Three of these jaws slide in each pneumatic gripper, 1,800 a year, and carry the customer's fingers on two M3 threads, 8 mm apart, under 5 mm H7 sleeve seats 2 mm deep. With the jaw open, and measured from the gripper's base and axis, its guide is a 7.8 mm slot with its floor at 26.3 mm and the deck at 36 mm, ending 32.5 mm out; grooves at 28.3, 30.6 and 32.9 mm on both sides reach 5.27 mm from the middle, 0.63 mm high there, with 15° flanks. Those are sizes as cut: anodising leaves 0.008 mm of the 0.02 mm play at each flank and rib tip, so the jaws are graded to their guides. A hook 5.8 mm wide and 2.64 mm thick on a 3 mm neck, leaning 35° inward going up, its outer face 13.7 mm out at 35 mm, pulls the jaw 2.5 mm inward under a cover at 35.2 mm that reaches 13.8 mm out. At assembly, before the cover is on, the hook is held 8.5 mm higher, its underside at 34.5 mm, and the jaw is pushed in beneath it; pressed down, the hook draws the jaw home. Fingers load it with 113 N, 20 mm above its top; an off-centre part can put the drive's whole 691 N axial pull on one hook.

Fingers are changed often and the flanks slide under load, so the jaw is 16MnCr5: milled from flat bar, case hardened, ground and blackened.

It is 7.5 mm wide and 10.5 mm over three ribs a side. The grinding wheel can't reach fully between the ribs, so each flank bears on a land at its tip and falls away behind it. The land is 1.2 mm wide on the highest and lowest flanks, which take the fingers' tilt, and 0.35 mm on the others.

The T-slot, 6 × 2.7 mm, is broached for its 0.5 mm corner radii, because 691 N along the axis becomes 1,205 N square to the ramp. The wall beside it is only 0.75 mm between the ribs; this is the place to proof-load.

The finger pad stands at 36.8 mm and starts 17.6 mm out, so it stops 1.3 mm short of the cover when closed. Inside it the top steps down to 35 mm and passes underneath.

The model, in FreeCAD:

```python
"""Jaw. The origin is the middle of the lower edge of the outer end; the jaw reaches toward -x."""

from math import radians, tan
import FreeCAD as App
import Part
from FreeCAD import Vector

SMALL_EDGE = 0.15
JAW_W, JAW_END, PAD_START = 7.5, 32, 17.6
JAW_NOSE, NOSE_LEAD = 9.9, 0.8
JAW_Z, STEP_Z, JAW_TOP_Z = 26.5, 35, 36.8
ENTRY_R, ENTRY_Z = 12.2, 34  # the lowered nose passes under the raised hook until the ramp stops against it
JAW_CHAMFER, STEP_FILLET = 0.4, 0.5
RIB_Z, RIB_PITCH, RIB_COUNT, RIB_H, RIB_TIP, RIB_ANGLE = 28.3, 2.3, 3, 1.5, 0.6, 15
RIB_ZS = [RIB_Z + k * RIB_PITCH for k in range(RIB_COUNT)]
OUTER_LAND, INNER_LAND, RIB_RELIEF_ANGLE = 1.2, 0.35, 7
FINGER_R, FINGER_PITCH, FINGER_D = 24.8, 8, 3
SLEEVE_D, SLEEVE_DEPTH = 5, 2  # H7 seats for 5 mm centring sleeves over M3 threads
FINGER_THREAD = 4.5
RAMP_ANGLE, RAMP_R = 35, 13.7  # the floor comes out of the jaw's step at this radius
T_SLOT_W, T_SLOT_H, THROAT_W, LIP_H = 6, 2.7, 3.3, 2.2
T_SLOT_FILLET = 0.5  # the hook's edges are chamfered by as much
PITCH = {1.6: 0.35, 2: 0.4, 2.5: 0.45, 3: 0.5, 4: 0.7, 5: 0.8, 8: 1.25}
DRILL_POINT = 140


def tap_drill(d):
    return round(d - PITCH[d] + 0.001, 1) if d > 3 else round(d - PITCH[d], 2)


def tap_drill_depth(d, thread):
    return round(thread + 1.6 * PITCH[d], 1)


def ramp_plane(x, z):
    """The floor of a jaw's T-slot, looking inward and down, with its x up the ramp."""
    return App.Placement(Vector(x, 0, z), App.Rotation(Vector(0, 1, 0), -90 - RAMP_ANGLE))


def polygon(points):
    return Part.Face(Part.makePolygon([*points, points[0]]))


def revolved(*corners):
    """A turned shape about z from its (radius, height) corners."""
    return polygon([Vector(r, 0, z) for r, z in corners]).revolve(Vector(0, 0, 0), Vector(0, 0, 1), 360)


def point_length(d):
    return d / 2 / tan(radians(DRILL_POINT / 2))


def tapped(d, thread):
    """A blind tapped hole down from z = 0."""
    core, depth = tap_drill(d), tap_drill_depth(d, thread)
    return revolved((0, 0), (d / 2, 0), (d / 2, -thread), (core / 2, -thread), (core / 2, -depth), (0, -depth - point_length(core)))


def lead_in(d, width):
    """The 45 degree chamfer at the mouth of a hole, down from z = 0."""
    return Part.makeCone(d / 2 - width, d / 2 + width, 2 * width, Vector(0, 0, -2 * width))


def flank(rib_z, way):
    """The (y, z) corners of a rib's upper (way 1) or lower flank: its root, the inner end of its land, and its tip."""
    land = OUTER_LAND if rib_z == RIB_ZS[-1 if way > 0 else 0] else INNER_LAND
    tip, thick = JAW_W / 2 + RIB_H, RIB_TIP / 2 + land * tan(radians(RIB_ANGLE))
    corners = (JAW_W / 2, thick + (RIB_H - land) * tan(radians(RIB_RELIEF_ANGLE))), (tip - land, thick), (tip, RIB_TIP / 2)
    return [(y, rib_z + way * dz) for y, dz in corners]


def jaw_ribs():
    """One side of the jaw's toothed section, upward, as (y, z) corners."""
    return [corner for z in RIB_ZS for corner in (*flank(z, -1), *reversed(flank(z, 1)))]


def both_sides(side):
    return [*side, *((-y, z) for y, z in reversed(side))]


half, length, top, step = JAW_W / 2, JAW_END - JAW_NOSE, JAW_TOP_Z - JAW_Z, STEP_Z - JAW_Z
pad, entry, lip, ramp = PAD_START - JAW_END, ENTRY_R - JAW_END, ENTRY_Z - JAW_Z, ramp_plane(RAMP_R - JAW_END, step)

side = [(half, JAW_Z), *jaw_ribs(), (half, JAW_TOP_Z - JAW_CHAMFER), (half - JAW_CHAMFER, JAW_TOP_Z)]
jaw = polygon([Vector(0, y, z - JAW_Z) for y, z in both_sides(side)]).extrude(Vector(-length, 0, 0))

# The step that passes under the top cover, and the lower one that lets the hook in
corners = [(-length, lip), (entry, lip), (entry, step), (pad, step), (pad, top - JAW_CHAMFER), (pad + JAW_CHAMFER, top), (-length, top)]
relief = polygon([Vector(x, -JAW_W, z) for x, z in corners]).extrude(Vector(0, 2 * JAW_W, 0))
inner = [Vector(entry, 0, lip), Vector(pad, 0, step)]
relief = relief.makeFillet(STEP_FILLET, [e for e in relief.Edges if any(e.CenterOfMass.distanceToPoint(p) < 0.001 for p in inner)])
jaw = jaw.cut(relief).removeSplitter()
jaw = jaw.makeChamfer(SMALL_EDGE, [e for e in jaw.Edges if e.CenterOfMass.distanceToPoint(Vector(0, 0, top)) < 0.001])

# Lead-in of the ribs
tip = half + RIB_H
plan = polygon([
    Vector(0, -tip, 0),
    Vector(0, tip, 0),
    Vector(-length + NOSE_LEAD, tip, 0),
    Vector(-length, tip - NOSE_LEAD, 0),
    Vector(-length, -tip + NOSE_LEAD, 0),
    Vector(-length + NOSE_LEAD, -tip, 0),
])
jaw = jaw.common(plan.extrude(Vector(0, 0, top))).removeSplitter()

# Slanted nose with the T-slot for the hook
nose = Part.makeBox(4 * length, 2 * length, 2 * length, Vector(-2 * length, -length, T_SLOT_H + LIP_H))
slot = Part.makeBox(2 * length, T_SLOT_W, T_SLOT_H, Vector(-length, -T_SLOT_W / 2, 0))
slot = slot.makeFillet(T_SLOT_FILLET, [e for e in slot.Edges if e.Length > length])
throat = Part.makeBox(2 * length, THROAT_W, length, Vector(-length, -THROAT_W / 2, 0))
for tool in (nose, slot, throat):
    jaw = jaw.cut(tool.transformed(ramp.toMatrix())).removeSplitter()

# Finger face
for x in (-FINGER_PITCH / 2, FINGER_PITCH / 2):
    mouth = Vector(FINGER_R - JAW_END + x, 0, top)
    seat = mouth - Vector(0, 0, SLEEVE_DEPTH)
    jaw = jaw.cut(Part.makeCylinder(SLEEVE_D / 2, SLEEVE_DEPTH, seat))
    jaw = jaw.cut(lead_in(SLEEVE_D, SMALL_EDGE).translated(mouth))
    jaw = jaw.cut(tapped(FINGER_D, FINGER_THREAD).translated(seat))

result = jaw.removeSplitter()
Part.show(result)
```
